Six of these stand in the base of a delivery robot, between the bottom plate and the plates that carry front castors and electronics. A pillar continues above each.

What it has to do:
- Stand on the bottom plate (3 thick, top at z 43), held by an M6 x 16 screw from below.
- Carry a 4 mm plate with its underside at z 100, and locate it by a 6.6 hole.
- Take the pillar on top of that plate; the pillar has an M6 thread, 15 deep.
- Be held still while the pillar is tightened with a hand spanner.
- Withstand 330 N, push or pull: one castor's standing load, tripled over sills.

Number needed: 12,000 a year.

At 12,000 a year this should come off a lathe with no second fastener, so spacer and stud are one piece. Hexagon bar, 16 mm across flats, needs no milling for the spanner, and gives the plate a broad seat round its hole.

The body is 57 mm long, from z 43 to 100. Its foot is tapped M6, 15 mm deep; the screw uses 13 of that after the bottom plate. The M6 stud is 16 mm long. It passes the 4 mm plate and leaves 12 mm in the pillar, short of the end of its thread.

A relief 4.4 mm across lets the thread run out below the plate's surface. It is the weakest section: 330 N / 15.2 mm² = 22 MPa. Tightening the pillar loads it far more than the castor does, so I choose free-cutting steel over aluminium. At 4 N m the stud is pulled with about 4 / (0.2 × 0.006) = 3300 N, or 219 MPa in the relief. Some 2 N m of twist adds 120 MPa of shear, which makes √(219² + 3 × 120²) = 302 MPa; cold-drawn bar yields from about 375 MPa. The 10 N m usual for an M6 screw would give 755 MPa and ruin the stud, and a hand spanner easily reaches that. So the stud as drawn doesn't bear the hand spanner that the brief asks for: the pillar must be tightened to 4 N m, with a torque wrench instead. Zinc plating protects it.

CAD program (CadQuery, mm):

```python
"""Pillar spacer. Screwed to the bottom plate first; its stud then locates the 4 mm plate and takes the pillar.

Its foot is z = 0 here, which is z 43 in the robot.
"""

import math

import cadquery as cq

BOTTOM_Z = 43
CASTOR_PLATE_Z = (100, 104)
PILLAR_AF = 16
PILLAR_STUD = 16
STUD_RELIEF = (4.4, 2.5)


def turned(profile):
    """A body of revolution about z, from (radius, z) corners."""
    return cq.Workplane("XZ").polyline(profile).close().revolve(360, (0, 0, 0), (0, 1, 0))


def thread_depth(thread):
    return 2.5 * thread


SPACER_L = CASTOR_PLATE_Z[0] - BOTTOM_Z

neck, start, tip = STUD_RELIEF[0] / 2, SPACER_L + STUD_RELIEF[1], SPACER_L + PILLAR_STUD
spacer = (
    cq.Workplane("XY")
    .polygon(6, PILLAR_AF / math.cos(math.pi / 6))
    .extrude(SPACER_L)
    .union(turned([(0, SPACER_L), (neck, SPACER_L), (neck, start), (3, start), (3, tip - 0.8), (2.2, tip), (0, tip)]))
    .faces("<Z")
    .workplane(origin=(0, 0, 0))
    .hole(6, thread_depth(6))
)

result = spacer
```
